- Job: lead engine cables or coolant hoses straight through a drone's closed electrics bay, without opening the bay to rain, ash or petrol.
- Datum: the deck's top face, at the middle lead. The deck is 4 mm thick; below it come a 40 mm bay and a 4 mm belly plate, so the belly's underside is at -48 mm.
- Three upright leads of 15 mm diameter pass through in a fore-and-aft row, 16 mm apart. They sway a little with the engine. From 37.5 mm below the datum they turn inboard, on a radius of 46.5 mm. On the other side of the aircraft two 10 mm hoses take the same way.
- The plates' openings can be cut to suit, up to 24 x 56 mm with round ends. Outboard and aft, an upright web slants past in the bay, its face 12.6 mm from the aft lead's axis.
- A round rubber mount of 25 mm diameter stands on the deck, 25 mm inboard and 26 mm forward of the datum.
- No load but handling and vibration.
- 120 a year.

Three 15 mm leads at 16 mm pitch fill a slot 15 x 47 mm. I give them a bore of 19 x 51 mm, which leaves 2 mm all round for sway where the leads are straight. Where the bore's rounded lower end begins, 1 mm above the belly's underside, their inner sides have already turned 1.2 mm inboard, so only 0.8 mm is left there. The walls are 2 mm, so the outside is 23 x 55 mm, and clears the web by 1.1 mm.

The bore's edges are rounded to a 1 mm radius at both ends, because a swaying lead can chafe on sharp ones. Left sharp, the lower edge would stand only 0.6 mm from the leads.

The tube runs from the deck's top to the belly's underside, 48 mm, so it can be bonded into both plates and the bay stays shut. A 2 mm thick flange on top stops it at the right height and covers the joint. The flange overhangs by only 2 mm, because the rubber mount is close: that leaves 0.9 mm between them.

At 120 a year a mould for a slot-shaped tube would not pay. Nylon powder printing needs no tool and no draft, and PA12 bears petrol and coolant. The same piece serves leads on one side and hoses on the other.

The model, in build123d:

```python
"""Duct."""

from build123d import *

LOW_ARM_Z = 580
PLATE_T, BLOCK_H = 4, 40
FLOOR_Z, CEILING_Z = LOW_ARM_Z - BLOCK_H / 2, LOW_ARM_Z + BLOCK_H / 2
BELLY_Z, DECK_Z = FLOOR_Z - PLATE_T, CEILING_Z + PLATE_T
TERMINAL_YS = (-82, -98, -114)
DUCT_BORE = 19
DUCT_WALL = 2
DUCT_LIP = 2
DUCT_EDGE_R = 1  # at both ends of the bore, so that swaying leads don't chafe
DUCT_L = TERMINAL_YS[0] - TERMINAL_YS[2]
CUT = Mode.SUBTRACT

outside = DUCT_BORE + 2 * DUCT_WALL
with BuildPart() as duct:
    for width, z0, z1, mode in ((outside, BELLY_Z - DECK_Z, 0, Mode.ADD), (outside + 2 * DUCT_LIP, 0, DUCT_WALL, Mode.ADD), (DUCT_BORE, BELLY_Z - DECK_Z, DUCT_WALL, CUT)):
        with BuildSketch(Plane.XY.offset(z0)):
            SlotCenterToCenter(DUCT_L, width, rotation=90)
        extrude(amount=z1 - z0, mode=mode)
    ends = duct.faces().sort_by(Axis.Z)
    fillet([edge for end in (ends[0], ends[-1]) for wire in end.inner_wires() for edge in wire.edges()], DUCT_EDGE_R)

result = duct.part
```
